A walking robot's leg hangs from its hip servo by this base, which turns 90° each way. The datum is the hip axis at the leg's top. The servo's collar ends 4.4 mm above it. The double horn lies crosswise, 24.2 mm long, from 0.2 to 1.7 mm above, with screw holes at ±10 mm; its centre screw, with a 3.8 mm head, goes in from below before the leg is fitted. The leg's two plates are 21.2 mm wide, with outer faces 15.9 mm behind and 12 mm in front, and screws 16.4 mm apart, 2.9 mm down; a 12 x 2 mm tongue tops the rear one. Between them the ankle servo, 12.2 mm wide, ends 3.6 mm down, but one ear rises 1.2 mm, 9 to 11.5 mm behind. On either side of it the leg's side walls, 8 to 10.6 mm from the middle, begin 4.7 mm down. A lead with a 7.6 x 2.5 mm plug passes upward. Standing on one leg loads it with 2.2 N, 24.7 mm inward; servo stall is 0.15 N m. Build 100 a year.

Height is scarce between the hip servo's collar and the ankle servo, so the horn lies inside the base. The plate is 4 mm thick and clears the collar by 0.4 mm. A cross bar holds the horn in a 3.8 mm deep pocket; its roof ends 1.8 mm below the datum, above the ankle servo's case.

The horn's M2 screws go into bosses that reach 4.4 mm down on either side of that case. Each sees 0.15 / 0.020 = 7.5 N at stall, and the one-legged stance pulls on one with 0.054 / 0.020 = 2.7 N.

Behind and in front of the bar the plate is open, so the ankle servo's ear can stand up into it. The opening widens just behind the bar for the lead and its plug, with flared edges.

Two lugs behind and two in front, each 2.6 mm thick, clamp the leg's plates between them.

Filament printed in PLA, top down, so that the lugs grow upward and only the pocket's roof has to bridge.

The model, in build123d:

```python
"""Hip base. Hangs on the hip's horn, which lies in the cross bar; the leg's plates go between the lugs.
z = 0 is the plate's top face, 4 mm above the leg's top; y points forward."""

from build123d import *

LEG_Y = -3  # middle of the ankle fork behind the hip axis
PLAY = 0.2  # added to a hole's width for the steps in the pocket's roof
GIVE = 0.3  # round the horn in its pocket
LAYER = 0.2
LEAD_IN = 0.5
EDGE = 0.4  # broken edges
PILOT, CLEAR, SINK_D = 1.6, 2.3, 4.3
EAR_T = 2.5
HORN_SEAT = 13.5  # from the underside of a servo's ears to the underside of its horn's arm
HUB_D = 7.2
HORN_ROOT = 5.8
HORN_TIP = 4.2
TWIN_REACH, TWIN_CUT = 16, 12.1  # arms of the SG90's double horn as supplied, and as snipped off for hips and shoulders
TWIN_SCREWS = [(-10, 0), (10, 0)]
POCKET, POCKET_WALL, POCKET_ROOF, POCKET_BOSS = 3.8, 1.6, 2, (5, 4.6)  # housing of a double horn
FORK_HALF = 19.5
FORK_MID = HORN_SEAT - FORK_HALF  # along the servo's axis
LUG_CORNER = 2.2
LUG_SINK = 1
PLATE_T = 4.4
FRONT_Z = -21
HIP_LUG_PITCH, HIP_LUG_DROP, HIP_LUG_W, HIP_LUG_H, HIP_LUG_T = 16.4, 2.9, 7, 6.6, 2.6
HIP_W, HIP_BACK, HIP_FRONT, HIP_T, HIP_R = 28.6, -19, 15.2, 4, 4
HIP_WINDOW_HALF, HIP_CABLE_WAY = 9.3, (12.4, -10)
LEG_FACES = (LEG_Y + FORK_MID - EAR_T - PLATE_T, LEG_Y + FORK_MID - FRONT_Z)  # back and front


def pairs(points):
    """Each point and its mirror image across x = 0."""
    return [(side * x, y) for x, y in points for side in (1, -1)]


def outline(points, mode=Mode.ADD):
    """A polygon through points in either order."""
    turn = sum(a[0] * b[1] - a[1] * b[0] for a, b in zip(points, points[1:] + points[:1]))
    Polygon(*(points if turn > 0 else points[::-1]), align=None, mode=mode)


def symmetric(half):
    outline(half + [(-x, y) for x, y in half[::-1]])


def band(half, low, high, radius=0, mode=Mode.ADD):
    """A rectangle that is centred across and runs from low to high."""
    with Locations((0, (low + high) / 2)):
        if radius:
            RectangleRounded(2 * half, abs(high - low), radius, mode=mode)
        else:
            Rectangle(2 * half, abs(high - low), mode=mode)


def holes(points, d, plane=Plane.XY, depth=100):
    """Holes square to a plane, to that depth on either side of it."""
    with Locations(*[plane * Pos(*point) for point in points]):
        Cylinder(d / 2, 2 * depth, mode=Mode.SUBTRACT)


def flare(face, size, at=(0, 0), edge=LEAD_IN):
    """Lead-in of a rectangular opening in face, whose normal points into the piece."""
    with BuildSketch(face) as opening:
        with Locations(at):
            Rectangle(*(side + 2 * edge for side in size))
    extrude(opening.sketch, amount=edge, taper=45, mode=Mode.SUBTRACT)


def below(z):
    """The plane at z, with its normal downward and its y axis kept."""
    return Plane((0, 0, z), x_dir=(-1, 0, 0), z_dir=(0, 0, -1))


def rim(part, end):
    """Outer edges of the top (-1) or bottom (0) face."""
    return part.faces().sort_by(Axis.Z)[end].outer_wire().edges()


def lugs(face, pitch, width, height, thickness, rise):
    """Two six-sided lugs that stand on the x axis of face and grow along its normal, with sunk screw holes."""
    half = width / 2
    with BuildPart(mode=Mode.PRIVATE) as pair:
        with BuildSketch(face):
            with Locations(*pairs([(pitch / 2, 0)])):
                symmetric([(half, 0), (half, height - LUG_CORNER), (half - LUG_CORNER, height)])
        extrude(amount=thickness)
        chamfer(pair.edges().group_by(Axis(face.origin, face.y_dir))[-1].group_by(Axis(face.origin, face.z_dir))[0], LEAD_IN)
    add(pair.part)
    screws = pairs([(pitch / 2, rise)])
    holes(screws, CLEAR, face.offset(thickness / 2), thickness / 2)
    holes(screws, SINK_D, face.offset(thickness), LUG_SINK)


def horn_sketch(arms, reach, cut=None, grown=0):
    """Outline of a horn with its hub, its arms snipped off at cut, grown all round."""
    tip, root, end = reach - HORN_TIP / 2, HORN_ROOT / 2 + grown, HORN_TIP / 2 + grown
    with BuildSketch() as sketch:
        Circle(HUB_D / 2 + grown)
        with PolarLocations(0, arms):
            outline([(0, -root), (tip, -end), (tip, end), (0, root)])
        with PolarLocations(tip, arms):
            Circle(end)
        if cut:
            Rectangle(2 * (cut + grown), 2 * reach, mode=Mode.INTERSECT)
    return sketch.sketch


def horn_housing(face):
    """A roofed pocket that keys a double horn and hides its screws' heads; it opens on face, toward the servo."""
    extrude(face * horn_sketch(2, TWIN_REACH, TWIN_CUT, GIVE + POCKET_WALL), amount=POCKET + POCKET_ROOF)
    with Locations(*[face * Pos(*point, POCKET + POCKET_BOSS[1] / 2) for point in TWIN_SCREWS]):
        Cylinder(POCKET_BOSS[0] / 2, POCKET_BOSS[1])
    pocket = horn_sketch(2, TWIN_REACH, TWIN_CUT, GIVE)
    extrude(face * pocket, amount=POCKET, mode=Mode.SUBTRACT)
    for points, d in (([(0, 0)], SINK_D), (TWIN_SCREWS, PILOT)):
        for layers, width in ((1, 2 * HUB_D), (2, d + PLAY)):  # two steps, so that the roof bridges past each hole
            with BuildSketch(face, mode=Mode.PRIVATE) as step:
                with Locations(*points):
                    Rectangle(d + PLAY, width)
                add(pocket, mode=Mode.INTERSECT)
            extrude(step.sketch, amount=POCKET + layers * LAYER, mode=Mode.SUBTRACT)
        holes(points, d, face)


back, front = LEG_FACES
with BuildPart() as base:
    with BuildSketch():
        band(HIP_W / 2, HIP_BACK, HIP_FRONT, HIP_R)
    extrude(amount=-HIP_T)
    chamfer(rim(base, -1) + rim(base, 0), EDGE)
    with BuildSketch():
        band(HIP_WINDOW_HALF, back, front)
        band(*HIP_CABLE_WAY, 0)
    extrude(amount=-HIP_T, mode=Mode.SUBTRACT)
    half, end = HIP_CABLE_WAY
    for face in (below(0), Plane.XY.offset(-HIP_T)):
        flare(face, (2 * half, -end), (0, end / 2))
    horn_housing(Plane((0, 0, 0), x_dir=(1, 0, 0), z_dir=(0, 0, -1)))
    for y, end in ((back, -1), (front, 1)):
        lugs(Plane((0, y, -HIP_T), x_dir=(end, 0, 0), z_dir=(0, end, 0)), HIP_LUG_PITCH, HIP_LUG_W, HIP_LUG_H, HIP_LUG_T, HIP_LUG_DROP)

result = base.part
```
